The side brush of a floor robot is driven through three gear stages in a flat case, whose upper half carries the motor. The datum is the brush axis at the joint face, with x to the robot's left, y rearward and z up.

The output shaft runs in a flanged bush, 7 mm across, seated from z = 7 to 11. Gears 31 mm across turn on fixed 2 mm pins at (6.4, 17.5) and (11.2, 35.4). The pins reach z = 12, and the gears' flat backs lie at z = 1.7 and 6. The motor stands on top at (−4.1, 50.7), its face at z = 8.5. It has a 6.2 mm pilot and two M2.5 threads 22 mm apart, on a line at 45°.

Chassis posts stand at (−22.4, −2), (27, 9.5) and (−15, 68.5) for 2.9 mm screws, which also pass through the lower half. A jammed brush puts about 25 N on a gear pin. 100,000 are made yearly.

This half locates the motor, the gear pins and the shaft's upper bush, so it is one ABS moulding parted at the joint face, with all bores formed in the same pull.

The walls are 1.5 mm and follow the gears in lobes. The pins are pressed in here: their holes are 1.98 mm over the last 2.9 mm and wider before that, so a pin starts easily and grips only at its end. Outside bosses run to z = 13.4 to close these holes.

Two 5 mm spacers reach down to z = 1.9 and 6.2. Each stops 0.2 mm short of its gear's back, so the gears run on a small face.

The motor's pilot fits a 6.3 mm hole and sets the centre distance to the first gear; the screw holes are 2.8 mm and leave the centring to the pilot. Three 1.5 mm lugs lie on those of the lower half, so the same three screws close the case and fix it to the chassis.

CAD program (CadQuery, mm):

```python
"""Brush case top."""

import math
import cadquery as cq

WALL = 2.0
THIN = 1.5
DRAFT = 1.0
PIN_DRAFT = 0.6
PRESS = 0.08
PIN_PRESS = 0.02
LARGE_CLEAR = 3.2
SIDES = (1, -1)  # the two motor screws, one each side of the pilot
BRUSH_MOTOR = dict(d=32, length=19.5, pilot=6.2, shaft=2, out=8, screw=2.5, holes=22, seat=1.5)
MODULE = 0.6
Z_PINION = 12
Z_CLUSTER = 50
Z_BRUSH_PINION = 22
Z_BRUSH = 50
CASE_HALF = 8.5
CASE_ROOM, GEAR_ROOM = CASE_HALF - THIN, 2.6
GEAR_PIN, GEAR_PIN_Z = 2, (-12, 8)
FIRST_Z = -6
SECOND_Z = -1.7
BUSH_D = 7
BUSH_END = 11
BRUSH_ANGLES = (70, 75, 135)
BRUSH_LUGS = [(-22.4, -2), (27, 9.5), (-15, 68.5)]


def polar(r, angle, about=(0, 0)):
    return about[0] + r * math.cos(math.radians(angle)), about[1] + r * math.sin(math.radians(angle))


def slot(a, b, width, height):
    return (
        cq.Workplane("XY", origin=((a[0] + b[0]) / 2, (a[1] + b[1]) / 2, 0))
        .slot2D(math.dist(a, b) + width, width, math.degrees(math.atan2(b[1] - a[1], b[0] - a[0])))
        .extrude(height)
    )


def train(angles, output, pinion):
    """Places of output gear, second cluster, first cluster and motor pinion."""
    places = [(0, 0)]
    for angle, (wheel, driver) in zip(angles, [(output, Z_PINION), (Z_CLUSTER, Z_PINION), (Z_CLUSTER, pinion)]):
        places.append(polar(MODULE * (wheel + driver) / 2, angle, places[-1]))
    return places


def motor_screws(motor, at=(0, 0), turn=0):
    return [polar(s * motor["holes"] / 2, turn, at) for s in SIDES]


BRUSH_AXES = train(BRUSH_ANGLES, Z_BRUSH, Z_BRUSH_PINION)
CLUSTER_LOBE = MODULE * Z_CLUSTER / 2 + GEAR_ROOM


def case_half(half, axes, output_teeth, motor, turn):
    """Adds half a lobed gear case, from the seam at z = 0 upward, with its bush seat and pin bosses."""
    radii = [MODULE * output_teeth / 2 + GEAR_ROOM, CLUSTER_LOBE, CLUSTER_LOBE, motor["holes"] / 2 + motor["screw"] + WALL]
    for r, at in zip(radii, axes):
        half = half.union(cq.Workplane("XY").moveTo(*at).circle(r).extrude(CASE_HALF, taper=DRAFT))
    for r, at in zip(radii, axes):
        half = half.cut(cq.Workplane("XY").moveTo(*at).circle(r - THIN).extrude(CASE_ROOM, taper=DRAFT))

    top = cq.Workplane("XY", origin=(0, 0, CASE_HALF))
    half = half.union(top.circle((BUSH_D + 3.4) / 2).extrude(BUSH_END - CASE_HALF, taper=DRAFT))
    pin_end = -GEAR_PIN_Z[0]
    half = half.union(top.pushPoints(axes[1:3]).circle(5 / 2).extrude(pin_end + 1.4 - CASE_HALF, taper=DRAFT))

    # spacers hang from the roof, so they narrow downward
    for (x, y), reach in [(axes[1], -SECOND_Z), (axes[2], -FIRST_Z)]:
        spacer = cq.Workplane("YX", origin=(x, y, CASE_ROOM)).circle(5 / 2).extrude(CASE_ROOM - reach - 0.2, taper=DRAFT)
        half = half.union(spacer)

    half = half.cut(cq.Workplane("XY").circle((BUSH_D - PRESS) / 2).extrude(BUSH_END))
    half = half.cut(cq.Workplane("XY", origin=(0, 0, CASE_ROOM)).circle((BUSH_D + 0.6) / 2).extrude(1.2, taper=17))

    pins = cq.Workplane("XY").pushPoints(axes[1:3])
    half = half.cut(pins.circle((GEAR_PIN - PIN_PRESS) / 2).extrude(pin_end))
    pins = cq.Workplane("XY").pushPoints(axes[1:3])
    half = half.cut(pins.circle((GEAR_PIN + 0.25) / 2).extrude(pin_end - 2.9, taper=PIN_DRAFT))

    half = half.cut(cq.Workplane("XY").moveTo(*axes[3]).circle((motor["pilot"] + 0.1) / 2).extrude(CASE_HALF))
    screws = cq.Workplane("XY").pushPoints(motor_screws(motor, axes[3], turn))
    return half.cut(screws.circle((motor["screw"] + 0.3) / 2).extrude(CASE_HALF))


half = cq.Workplane("XY")
for lug in BRUSH_LUGS:
    half = half.add(slot(lug, min(BRUSH_AXES, key=lambda at: math.dist(at, lug)), 7.5, THIN))
half = half.combine()

half = case_half(half, BRUSH_AXES, Z_BRUSH, BRUSH_MOTOR, BRUSH_ANGLES[2] + 90)
half = half.cut(cq.Workplane("XY").pushPoints(BRUSH_LUGS).circle(LARGE_CLEAR / 2).extrude(THIN))

result = half
```
